Pushing and pulling a syringe's plunger in a desk pump, this part slides level in a greased slot and is driven by a pinion above it. From a datum at the sole of its front end, at rest: the slot runs from 29.8 to 91.8 mm behind, 14.8 mm wide at its floor and closing at 45 degrees to a neck 10.4 mm wide from 3.1 mm up, with its top at 5 mm; the pinion, 24 teeth of module 1.5 and 20 degrees, 10 mm wide, has its axis 51.8 mm behind and 28.1 mm up; and the plunger's coupling sits on the front end with an M3 screw 4.4 mm up. It moves 18.8 mm forward in use and 22.6 mm to its stop, under 65 N either way in a stall; five a year are needed.

The slot asks for a dovetail: 14.4 mm wide at the sole and 10 mm at the neck, with 0.2 mm of play a side. The pitch line lies 28.1 - 18 = 10.1 mm above the sole.

I print it solid in PLA, on its sole with the teeth up. The 45 degree flanks then need no support, and the sliding face is the smooth one from the print bed.

It has 21 pitches, 99 mm. At the stop it still reaches 24 mm behind the pinion's axis, so 46 mm of it stays in the slot. The teeth are thinned by 0.15 mm for free running.

The coupling's screw goes into a brass insert, melted into a 4 mm hole in the front end, because the joint is pulled as well as pushed. The hole leaves 1.8 mm under the tooth gaps. The rear end of the dovetail is chamfered as a lead-in.

CAD program (CadQuery, mm):

```python
"""Pump rack."""

from math import pi, radians, tan
import cadquery as cq

LEAD_IN = 0.4
PRESSURE_ANGLE = 20
INSERT_D, INSERT_L = 4, 5  # brass, M3
BASE_T = 6
SOLE_T = 10
BED_T = 6
SOLE_TOP = BASE_T + SOLE_T
DECK = SOLE_TOP + BED_T
SERVO_W = 20.2
PUMP_MODULE, PUMP_TEETH, PUMP_FACE = 1.5, 24, 10
PUMP_RADIUS = PUMP_MODULE * PUMP_TEETH / 2
PUMP_PITCH = pi * PUMP_MODULE
PUMP_BACKLASH = 0.15  # on each of the pair: the mesh runs free with the axis 0.35 low
SILL_Z = DECK + 18  # underside of the servo that turns the pinion, 18 above the slot's floor: that sets the mesh
PINION_Z = SILL_Z + SERVO_W / 2
PUSHER_TEETH = 21
PUSHER_Z = DECK  # the rack runs greased on its sole, where the mesh presses it
DOVETAIL, DOVETAIL_LAND = 2.2, 0.8
PUSHER_SCREW_Z = DECK + 4.4


def rack_gap(module, backlash):
    """One tooth space of a rack, about its datum line."""
    half = lambda v: pi * module / 4 + backlash / 2 + v * tan(radians(PRESSURE_ANGLE))
    low, high = -1.25 * module, 1.1 * module
    return [(-half(low), low), (half(low), low), (half(high), high), (-half(high), high)]


def dovetail(play, top):
    """The pump rack's section (y, z) from its sole up to top, its flanks larger by play."""
    side, flare = PUMP_FACE / 2 + play, DOVETAIL_LAND + play * (2 ** 0.5 - 1)
    right = [(side + DOVETAIL, 0), (side + DOVETAIL, flare), (side, flare + DOVETAIL), (side, top)]
    return right + [(-y, z) for y, z in reversed(right)]


datum, length = PINION_Z - PUMP_RADIUS - PUSHER_Z, PUSHER_TEETH * PUMP_PITCH
rack = (
    cq.Workplane("YZ")
    .polyline(dovetail(0, datum + PUMP_MODULE))
    .close()
    .extrude(length)
    .faces(">X")
    .edges()
    .filter(lambda e: e.Center().z < DOVETAIL + DOVETAIL_LAND)
    .chamfer(LEAD_IN)
)

gaps = cq.Workplane("XZ")
for k in range(PUSHER_TEETH + 1):
    gaps = gaps.polyline(
        [(k * PUMP_PITCH + x, datum + z) for x, z in rack_gap(PUMP_MODULE, PUMP_BACKLASH)]
    ).close()
rack = rack.cut(gaps.extrude(PUMP_FACE, both=True))

screw_hole = (
    cq.Workplane("YZ", origin=(0, 0, PUSHER_SCREW_Z - PUSHER_Z))
    .circle(INSERT_D / 2)
    .extrude(INSERT_L + 2)  # M3 heat-set insert
)

result = rack.cut(screw_hole)
```
